The driver board of a small fan motor is mounted against an earthed, painted steel plate. Something must keep the two apart electrically and hold the board there.

With the motor's axis as origin and the lead leaving along +x:
- The board is a ring, 23.5 outside and 9 inside, at 5 V.
- The plate has a central dish, 9 across, that enters the board's bore.
- A slot in the plate, 6 wide, runs outward from x = 7. Four lead cores, 0.5 thick and soldered to the board at x = 9.5, at 1.1 pitch, pass up through it, climb onto the plate's outer face at x = 15.5 and must not touch the slot's cut edges.
- A pip on the plate, 2.2 across at its foot, enters the board at x = -9.5.
- Board and plate may be at most 0.15 apart.
- Warm air inside a laptop; 300,000 a year.

At 5 V any sound film insulates, so thickness and handling decide. Polyester film, 0.1 thick with adhesive on both faces, separates the board and bonds it in one step. It is die-cut.

The ring matches the board: 23.5 outside, 9 inside. Towards the lead it is open, but only 4.8 wide against the plate's 6, so 0.6 of film overhangs each side of the slot. It lies flat on the board and doesn't cover the cut edges themselves. At their pads the soldering keeps the cores off those, the outer two by 1.1. But at x = 15.5, beyond the film's rim at 11.75, the cores climb over the slot's outer edge and would rest on it. So before they are laid, the four are wrapped together, side by side, in polyester tape 0.05 thick from x = 14 to 17. It reaches 1.5 past the edge both ways and lies on it in their place.

The opening starts at x = 7.6, not at the bore, because the plate's slot starts only at x = 7. Open from the bore, the film would miss a patch 2.5 long on the centre line and 4.8 wide, where only paint and a 0.1 gap would part the board from the plate. Now film fills this patch and overhangs the slot's inner edge by 0.6 too.

Opposite, a 3 mm slot clears the pip by 0.4 on each side. It runs out through the rim, because a closed hole would leave a bridge of only 0.75 there, too weak to strip and place. The web between this slot and the bore is 3.5. No film lies in the slot, so the board's designer is asked to keep the face towards the plate free of copper there, 4 wide from x = -7.5 out to the rim. That is 0.5 more than the slot on each side and at its inner end.

The model, in OpenSCAD:

```openscad
// Insulator.

$fn = 192;

FILM_T = 0.1;
PIP_R = 9.5;
LEAD_SLOT = [7, 6];
LEAD_LINING = 0.6;
BOARD_R = 11.75;
BOARD_HOLE = 9;

module lead_gap() {
    width = LEAD_SLOT[1] - 2 * LEAD_LINING;
    translate([LEAD_SLOT[0] + LEAD_LINING, -width / 2])
        square([2 * BOARD_R, width]);
}

module pip_slot() {
    hull()
        for (side = [-1, 1])
            translate([-BOARD_R + side * (BOARD_R - PIP_R), 0])
                circle(d = 3);
}

module insulator() {
    linear_extrude(height = FILM_T)
        difference() {
            circle(r = BOARD_R);
            circle(d = BOARD_HOLE);
            lead_gap();
            pip_slot();
        }
}

insulator();
```
